- Three of these hold a vibrating bowl on its round aluminium drive plate. The bowl must turn freely to any angle until they are tightened.
- Datum: the plate's upper face and axis. The plate has a radius of 195 mm and is 28 mm thick, with 1 mm chamfers.
- In its rim, 16 mm below the face, are radial M10 threads 24 mm deep, 120° apart.
- The bowl's skirt surrounds the rim: bore radius 195.2, outside 198.46, lower edge 10 mm below the face. A flange above it reaches radius 201, its underside 1.5 mm below the face.
- Load: the 13 kg bowl swings ±0.12° at 95 Hz, about 150 m/s² at radius 200. Its pan and tooling stand further out, so it pulls like 15 kg there. That is 15 × 150 / 3 = 750 N along the rim at each clamp.
- Dry room. 360 a year.

Bolts through the skirt would fix the bowl's angle, so friction has to hold it. The skirt clears the plate's rim by 0.2 mm, and three even pushes leave the stiff bowl floating in that gap, so only the skirt's outer face counts. With 0.15 there, 750 N needs 750 / 0.15 = 5 kN at each toe.

The clamp is a small lever. Its toe, 6 mm high, presses the skirt's lower edge, and its heel bears on the plate's rim below. The heel stands 3.46 mm further in, the skirt's outer radius less the plate's. The screw lies midway between them, so half its pull reaches the toe: 10 kN is enough, which is well within an M10's reach. A 5 mm deep relief keeps everything else from touching.

The block is 25 wide, 24 high and 27 mm deep, and passes 2.5 mm under the flange. A counterbore 11 mm deep sinks the screw's head and lets an M10 × 35 reach 19 mm into the aluminium.

Steps and counterbore are milled in C45 bar, then zinc plated.

CAD program (CadQuery, mm):

```python
"""Bowl clamp. The origin lies on the screw's axis at the plate's rim, 16 mm below the plate's upper face; y points up and z outward."""

import cadquery as cq

PAD_PLATE = 4.76
CLEARANCE = {4: 4.5, 5: 5.5, 8: 9, 10: 11}  # ISO 273 medium
TOP_R = 195
CLAMP_R = 222
CLAMP_W = 25
CLAMP_H = 24
CLAMP_STEP = 6
CLAMP_HEEL = 5
CLAMP_BORE_D, CLAMP_BORE_DEPTH, CLAMP_RELIEF = 17.5, 11, 5
SKIRT_IN = TOP_R + 0.2
SEAT_STOCK = 1.5  # skirt and flange are bored and faced by this much once the bowl is welded
SKIRT_R = SKIRT_IN - SEAT_STOCK + PAD_PLATE


depth, top, toe = CLAMP_R - TOP_R, CLAMP_H / 2, SKIRT_R - TOP_R
clamp = (  # the heel bears on the top plate, the toe on the bowl's skirt
    cq.Workplane("YZ")
    .polyline([(-top, 0), (CLAMP_HEEL - top, 0), (CLAMP_HEEL - top, CLAMP_RELIEF), (top - CLAMP_STEP, CLAMP_RELIEF),
               (top - CLAMP_STEP, toe), (top, toe), (top, depth), (-top, depth)])
    .close()
    .extrude(CLAMP_W / 2, both=True)
    .faces(">Z")
    .workplane(origin=(0, 0, depth))
    .cboreHole(CLEARANCE[10], CLAMP_BORE_D, CLAMP_BORE_DEPTH)
)

result = clamp
```
